At the rear edge of a small robot, between two decks 25 mm apart, a panel must hold the main switch and two fuses. Heights count from the lower deck, x forward from the rear edge, y to the right from the robot's middle. M3 screws hold the panel to the lower deck at x 6, y -11 and 46.5. The rocker switch snaps into a cut-out of 19.2 x 12.9 mm in a wall just over 2 mm thick. Each fuse sits in an in-line holder, 15 mm along its leads, 9 mm wide and 8 mm deep; its head is 10.9 x 3.8 mm. The holders' leads, 2.3 mm thick, come up through a deck slot 5.5 mm wide at x 6.1, from y -3.5 to 19.5, and leave at the top. Two more supply wires of the same thickness come up side by side through the slot's middle, at y 8. A cross bar lies on the lower deck from x 12 forward. A user must be able to pull a fuse out rearward by hand, and the holder must stay behind. The loads are finger forces, indoors. One per robot, 150 robots a year.

Finger forces and several exact openings suit a solid PLA print. I lay it on its outer face, so the switch and fuse cut-outs come out true.

The wall is 2.1 mm thick for the switch's catches and 24.6 mm high, which leaves 0.4 mm below the upper deck. The switch stands upright at y 34, with 2.7 mm of wall above and below its cut-out. A gusset beside it stiffens the wall against the push of a finger.

Each fuse holder stands on the deck in a pocket that is open below, with 0.2 mm of play a side. Placed at y -1 and 17, both pockets lie over the deck slot, so the leads enter straight from underneath. A 3.4 mm hole in each pocket's roof lets the other lead out. The two other supply wires rise through the 5.6 mm between the pockets.

The window in front is 4.2 x 11.3 mm. The fuse's head passes through it, but the 9 x 15 mm holder cannot follow. Two feet, 3 mm thick, take the screws. Feet and pockets end at x 11.7, 0.3 mm short of the cross bar.

The part in OpenSCAD (millimetres):

```openscad
// Switch panel. Its outer face lies at x = 0 and its feet on z = 0; forward is -x. Each fuse holder stands on the deck in a pocket that is open below.

$fn = 96;
eps = 0.01;

DECK_T = 3;
MIDDLE_H = 25;
M3_CLEAR = 3.4;
SUPPLY_Y = 8;  // middle of the four supply wires on their way aft
PANEL_T = 2.1;
PANEL_H = MIDDLE_H - 0.4;
PANEL_WALL = 1.5;
PANEL_PLAY = 0.2;
PANEL_FOOT = [11.7, 8];
PANEL_BOLT_X = 6;  // measured forward from the rear edge
PANEL_BOLT_Y = [-11, 46.5];
SWITCH = [19, 12.7, 11];
SWITCH_Y = 34;
SWITCH_Z = PANEL_H / 2;
FUSE_HOLDER = [15, 9, 8];  // in line: along its leads, across, deep
FUSE_SPAN = 18;
FUSE_HEAD = [10.9, 3.8, 8.8];

long = FUSE_HOLDER[0];
wide = FUSE_HOLDER[1];
deep = FUSE_HOLDER[2];
FUSE_X = -PANEL_T - deep / 2;
FUSE_Y = [for (side = [-1, 1]) SUPPLY_Y + side * FUSE_SPAN / 2];  // middles of the two holders

left = FUSE_Y[0] - wide / 2 - PANEL_PLAY - PANEL_WALL;
right = PANEL_BOLT_Y[1] - PANEL_FOOT[1] / 2;

// block that reaches forward from x = 0, centred on y = 0, standing on z = 0
module block(depth, width, height) {
    translate([-depth, -width / 2, 0])
        cube([depth, width, height]);
}

// opening through the panel, centred on y and z
module window(y, z, width, height) {
    translate([-PANEL_T - eps, y - width / 2, z - height / 2])
        cube([PANEL_T + 2 * eps, width, height]);
}

module bolt_hole(x, y) {
    translate([x, y, -eps])
        cylinder(d = M3_CLEAR, h = PANEL_H + 2 * eps);
}

difference() {
    union() {
        translate([-PANEL_T, left, 0])
            cube([PANEL_T, right - left, PANEL_H]);

        for (y = PANEL_BOLT_Y)
            translate([0, y, 0])
                block(PANEL_FOOT[0], PANEL_FOOT[1], DECK_T);

        // gusset beside the switch
        translate([0, right, 0])
            rotate([90, 0, 0])
                linear_extrude(PANEL_WALL)
                    polygon([
                        [0, 0],
                        [0, PANEL_H],
                        [-PANEL_T, PANEL_H],
                        [-PANEL_FOOT[0], DECK_T],
                        [-PANEL_FOOT[0], 0]
                    ]);

        for (y = FUSE_Y)
            translate([0, y, 0])
                block(PANEL_FOOT[0], wide + 2 * (PANEL_PLAY + PANEL_WALL), long + PANEL_PLAY + PANEL_WALL);
    }

    for (y = FUSE_Y)
        translate([-PANEL_T, y, -eps])
            block(deep + 2 * PANEL_PLAY, wide + 2 * PANEL_PLAY, long + PANEL_PLAY + eps);

    for (y = FUSE_Y)
        bolt_hole(FUSE_X, y);
    for (y = PANEL_BOLT_Y)
        bolt_hole(-PANEL_BOLT_X, y);

    window(SWITCH_Y, SWITCH_Z, SWITCH[1] + PANEL_PLAY, SWITCH[0] + PANEL_PLAY);
    for (y = FUSE_Y)
        window(y, long / 2, FUSE_HEAD[1] + 2 * PANEL_PLAY, FUSE_HEAD[0] + 2 * PANEL_PLAY);
}
```
